Twenty road wheels carry a laden carrier on the inside of its rubber tracks. Distances are from the track's middle plane.

- The axle's centre is 68 mm above the belt's inner face.
- The belt has guide horns whose outer faces reach 26 from the middle; the wheel runs on the rubber outside them. The belt's edge is at 74.
- Two 6205 bearings (52 outside, 15 wide each) sit side by side from 30 to 60. They go in from the outer side and are kept by a 52 x 2 circlip, groove 55 x 2.15. The outer rings turn with the wheel.
- A fixed bush 32 across ends at 30.
- Load: 0.6 kN in normal running, 3.0 kN on a crest. In turns the horns push sideways with up to 0.7 kN.
- Mud, grit, water. 1,200 a year.

Turned from bar, each wheel would start as 4.3 kg of steel and end near 1.45. At 1,200 a year a foundry pattern is the cheaper way, so it is sand-cast iron with tread and bore turned.

The diameter follows from the axle's height: 136 mm. The rim is 33 wide, from 27 to 60, so it clears the horns by 1 mm and stays on the rubber. Its edges are chamfered 1.5 mm.

The 5 mm web lies at the inner face, where the horns push. The dish opens outward with 2 degrees of draft and 4 mm fillets, so the pattern draws one way and needs no core there.

The hub is 38 long. A 3 mm shoulder with a 46 mm opening stops the first bearing and clears the bush. The seat is 51.98 mm, a press fit, because the outer rings turn. The circlip's groove leaves 5.6 mm of hub wall outside it.

The model, in CadQuery:

```python
"""Road wheel. z = 0 is its inner face, 27 from the track's middle plane; z points outward."""

import math
import cadquery as cq

WHEEL_D = 136
RIM_W = 33
RIM_T = 6
WEB_T = 5
HUB_D = 66
BEARING_W = 15
SEAT_D = 51.98
SHOULDER_D, SHOULDER_T, HUB_L = 46, 3, 38
GROOVE_D, GROOVE_W = 55, 2.15  # for circlip DIN 472 52 x 2
DRAFT, CAST_R, RIM_EDGE, LEAD_IN = 2, 4, 1.5, 0.8


def bearing_bore(start, seat, end):
    """Half section of the room for two bearings and their circlip, in a hub from z = start to end."""
    r, groove = SEAT_D / 2, seat + 2 * BEARING_W
    return [(0, start), (SHOULDER_D / 2, start), (SHOULDER_D / 2, seat), (r, seat), (r, groove), (GROOVE_D / 2, groove), (GROOVE_D / 2, groove + GROOVE_W),
            (r, groove + GROOVE_W), (r, end - LEAD_IN), (r + LEAD_IN, end), (0, end)]


def wheel_dish():
    """The hollow between a road wheel's hub and rim, with draft and fillets."""
    lean, inner = math.tan(math.radians(DRAFT)), WHEEL_D / 2 - RIM_T
    return (
        cq.Workplane("XZ")
        .polyline([
            (HUB_D / 2 + lean * (HUB_L - WEB_T), WEB_T),
            (inner - lean * (RIM_W - WEB_T), WEB_T),
            (inner + lean * (HUB_L + 5 - RIM_W), HUB_L + 5),
            (HUB_D / 2 - lean * 5, HUB_L + 5),
        ])
        .close()
        .revolve(360, (0, 0), (0, 1))
        .faces("<Z")
        .edges()
        .fillet(CAST_R)
    )


r = WHEEL_D / 2
bore = cq.Workplane("XZ").polyline(bearing_bore(0, SHOULDER_T, HUB_L)).close().revolve(360, (0, 0), (0, 1))
wheel = (
    cq.Workplane("XZ")
    .polyline([(0, 0), (r - RIM_EDGE, 0), (r, RIM_EDGE), (r, RIM_W - RIM_EDGE), (r - RIM_EDGE, RIM_W), (r / 1.5, RIM_W), (r / 1.5, HUB_L), (0, HUB_L)])
    .close()
    .revolve(360, (0, 0), (0, 1))
    .cut(bore)
    .cut(wheel_dish())
)

result = wheel
```
